This leg carries one side of a spraying drone, front and rear, on stubble and furrows. Datum: floor under the aircraft's middle; x across, y toward the tail, z up, in mm.

- Two frame sockets, with seats at (-228, -292, 572) and (-228, 334, 426). Their axes lean 9° toward the tail going down. Each bore runs from 6 to 54 below its seat and widens from 28.7 to 29.6. An M4 screw crosses it fore and aft, 36 below the seat.
- Two crossbars meet the leg at (-239, -345, 341) and (-235, 393, 250). Their clamps are bored 28.6, with an M4 screw through the leg, square to leg and bar.
- Ground contact at two places, at least 750 apart along y, each with a 3 mm rubber shoe. Ridges up to 80 high must pass between them.

Landing puts 570 N on each foot, or 1,140 N when only two of the aircraft's four touch. We need 20,000 a year.

Sockets and clamps ask for a round tube of 28.6 mm, and the ridges ask for two feet with a raised run between. One bent hoop does all of this without a joint. I take 6061 tube, 28.575 x 2, bend it on a mandrel in the softer T4 temper and age it to T6 afterwards.

All six bends have a 60 mm radius, so one bending tool serves. The front knee starts about 66 mm below its seat, clear of the socket. From each foot the tube climbs at 38° to a skid whose axis is 103 mm up, which leaves 89 mm under it. The feet touch about 800 mm apart.

The front foot stands 118 mm ahead of its knee. At 1,140 N that gives 135 N m, or 130 MPa with a section modulus of 1,037 mm³. T6 bears twice that. The four 4.5 mm cross holes are drilled in a jig after bending.

CAD program (CadQuery, mm):

```python
"""Left leg."""

from math import cos, radians, sin, sqrt, tan
import cadquery as cq

FRONT_HINGE_Y, FRONT_HINGE_Z = -290, 612
HINGE_TILT = 9
FORK_OUT = 39
BEAM_SLOPE, BEAM_RISE, BEAM_SPAN = 26, 18, 627
LEG_D, LEG_WALL, LEG_BEND = 28.575, 2, 60  # 1 1/8 inch tube
LEG_X, LEG_Y = 228, -8
LEG_SEAT = 6
LEG_BOLT = 36
LEG_BOLT_D = 4.5
LEG_STUB = 84
LEG_SPLAY = 4
LEG_RAKE = {"front": -24, "rear": 26}
SKID_Z, SKID_RAMP = 103, 38
FOOT_PAD = 3
BAR_Z = {"front": 341, "rear": 250}
X_AXIS = (1, 0, 0)
FRONT = cq.Location((0, FRONT_HINGE_Y, FRONT_HINGE_Z), X_AXIS, HINGE_TILT)
BEAM = FRONT * cq.Location((0, 0, 0), X_AXIS, -BEAM_SLOPE) * cq.Location((0, BEAM_SPAN / 2, BEAM_RISE))
REAR = BEAM * cq.Location((0, BEAM_SPAN / 2, BEAM_RISE), X_AXIS, BEAM_SLOPE + 180)
ENDS = ("front", "rear")


def point(frame, x=0, y=0, z=0):
    return cq.Vector(*(frame * cq.Location((x, y, z))).toTuple()[0])


def leg_seat(end, side):
    """Under the frame, z up."""
    if end == "front":
        return FRONT * cq.Location((side * LEG_X, LEG_Y, -FORK_OUT))
    return REAR * cq.Location((side * LEG_X, LEG_Y, FORK_OUT), X_AXIS, 180)


def leg_line(end, side):
    """The knee under a leg's socket, and the way down from it."""
    splay, rake = radians(LEG_SPLAY), radians(LEG_RAKE[end])
    down = cq.Vector(side * sin(splay), cos(splay) * sin(rake), -cos(splay) * cos(rake))
    return point(leg_seat(end, side), z=-LEG_STUB), down


def leg_foot(end, side):
    """The corner of a foot's bend, and the way up from it to the skid."""
    knee, down = leg_line(end, side)
    ramp = radians(SKID_RAMP)
    up = cq.Vector(
        down.x / down.z * sin(ramp), cos(ramp) * (1 if end == "front" else -1), sin(ramp)
    ).normalized()
    inward = (up - down).normalized() * (LEG_BEND / cos(down.getAngle(up) / 2))
    height = FOOT_PAD + LEG_D / 2 + LEG_BEND * sqrt(1 - down.cross(up).normalized().z ** 2) - inward.z
    return knee + down * ((height - knee.z) / down.z), up


def leg_corners(side):
    halves = []
    for end in ENDS:
        corner, up = leg_foot(end, side)
        halves.append([
            point(leg_seat(end, side), z=-LEG_SEAT),
            leg_line(end, side)[0],
            corner,
            corner + up * ((SKID_Z - corner.z) / up.z),
        ])
    return halves[0] + halves[1][::-1]


def tee_plane(end, side):
    """Where the crossbar meets the leg: x outward along the bar, y up."""
    knee, down = leg_line(end, side)
    outward = cq.Vector(side, 0, 0)
    return cq.Plane(knee + down * ((BAR_Z[end] - knee.z) / down.z), outward, down.cross(outward))


def bolt_plane(end, side):
    return cq.Plane(leg_seat(end, side) * cq.Location((0, 0, -LEG_BOLT), X_AXIS, 90))


side = -1

corners = leg_corners(side)
edges = []
start = corners[0]
for before, here, after in zip(corners, corners[1:], corners[2:]):
    a, b = (here - before).normalized(), (after - here).normalized()
    reach = LEG_BEND * tan(a.getAngle(b) / 2)
    edges.append(cq.Edge.makeLine(start, here - a * reach))
    start = here + b * reach
    edges.append(cq.Edge.makeTangentArc(here - a * reach, a, start))
edges.append(cq.Edge.makeLine(start, corners[-1]))
path = cq.Wire.assembleEdges(edges)

hoop = (
    cq.Workplane(cq.Plane(corners[0], X_AXIS, corners[1] - corners[0]))
    .circle(LEG_D / 2)
    .circle(LEG_D / 2 - LEG_WALL)
    .sweep(path)
)

for end in ENDS:
    for plane in (tee_plane(end, side), bolt_plane(end, side)):
        hoop = hoop.cut(cq.Workplane(plane).circle(LEG_BOLT_D / 2).extrude(LEG_D / 2 + 1, both=True))

result = hoop
```
